A pulley on a lever runs on a 683 bearing, 3 mm bore and 3 mm wide. You are designing its axle, which also shows a round end to a brake just below.

Take the bearing's front face as datum. The lever's boss meets the inner ring 3 mm behind it and has a seat 2.5 mm wide, 3.6 mm long in the direction of the brake, and 1.5 mm deep. An M1.6 screw comes through the seat from behind and reaches 1.6 mm in front of the datum. The turning pulley, 11 mm across, stands 0.1 mm in front of the datum. The brake needs a radius of 4 mm about the axis, between 0.5 and 1.6 mm forward, and it must not turn. The load is 3.3 N from the wheel plus 2.2 N of belt pull. Dry air; 1,000 a year.

One turned piece can be both axle and brake face. The journal is 2.99 mm in diameter and 2.9 mm long, 0.1 mm shorter than the bearing. So when the screw pulls from behind, the inner ring is clamped between the lever's boss and a 4.2 mm shoulder on this part.

The head must stay upright. The tail has two flats 2.44 mm apart, which key into the 2.5 mm seat; it is 1.4 mm long and ends 0.2 mm above the seat's floor, so it can't take the clamping force. The head is 8 mm across and 1.1 mm thick, with flats 5 mm apart that leave a round end toward the brake. The shoulder holds it 0.4 mm clear of the pulley.

The M1.6 thread runs right through. Free-cutting steel suits that long, thin thread. Head and tail flats are milled in one holding, so they line up.

CAD program (FreeCAD, mm):

```python
"""Driver. Head and axle of the belt pulley in one. The flats of its tail key it in the lever's boss, so that the head's round end stands toward
the brake; a screw from behind draws it onto the bearing's inner ring"""

import FreeCAD as App
import Part
from FreeCAD import Vector

M16 = 1.6
LEAD_IN = 0.2
RUNNING, SLIDING = 0.03, 0.01
BOSS_D = 4.2
KEY_WIDTH = 2.5
BEARING_BORE = 3
BEARING_WIDTH = 3
DRIVER_D, DRIVER_FLATS, DRIVER_T, DRIVER_BOSS = 8, 5, 1.1, 0.5
JOURNAL_L, TAIL_D, TAIL_FLATS, TAIL_L = BEARING_WIDTH - 0.1, 2.85, KEY_WIDTH - 2 * RUNNING, 1.4

bottom = -JOURNAL_L - TAIL_L

tail = Part.makeCylinder(TAIL_D / 2, TAIL_L, Vector(0, 0, bottom))
tail = tail.makeChamfer(LEAD_IN, [e for e in tail.Edges if e.CenterOfMass.z < bottom + LEAD_IN / 2])
tail = tail.common(Part.makeBox(TAIL_FLATS, 2 * TAIL_D, JOURNAL_L + TAIL_L, Vector(-TAIL_FLATS / 2, -TAIL_D, bottom)))

journal = Part.makeCylinder((BEARING_BORE - SLIDING) / 2, JOURNAL_L, Vector(0, 0, -JOURNAL_L))
boss = Part.makeCylinder(BOSS_D / 2, DRIVER_BOSS)

head = Part.makeCylinder(DRIVER_D / 2, DRIVER_T, Vector(0, 0, DRIVER_BOSS))
head = head.common(Part.makeBox(DRIVER_FLATS, 2 * DRIVER_D, DRIVER_T, Vector(-DRIVER_FLATS / 2, -DRIVER_D, DRIVER_BOSS)))

driver = tail.multiFuse([journal, boss, head]).removeSplitter()
driver = driver.cut(Part.makeCylinder(M16 / 2, DRIVER_BOSS + DRIVER_T - bottom + 2, Vector(0, 0, bottom - 1)))

result = driver
Part.show(result)
```
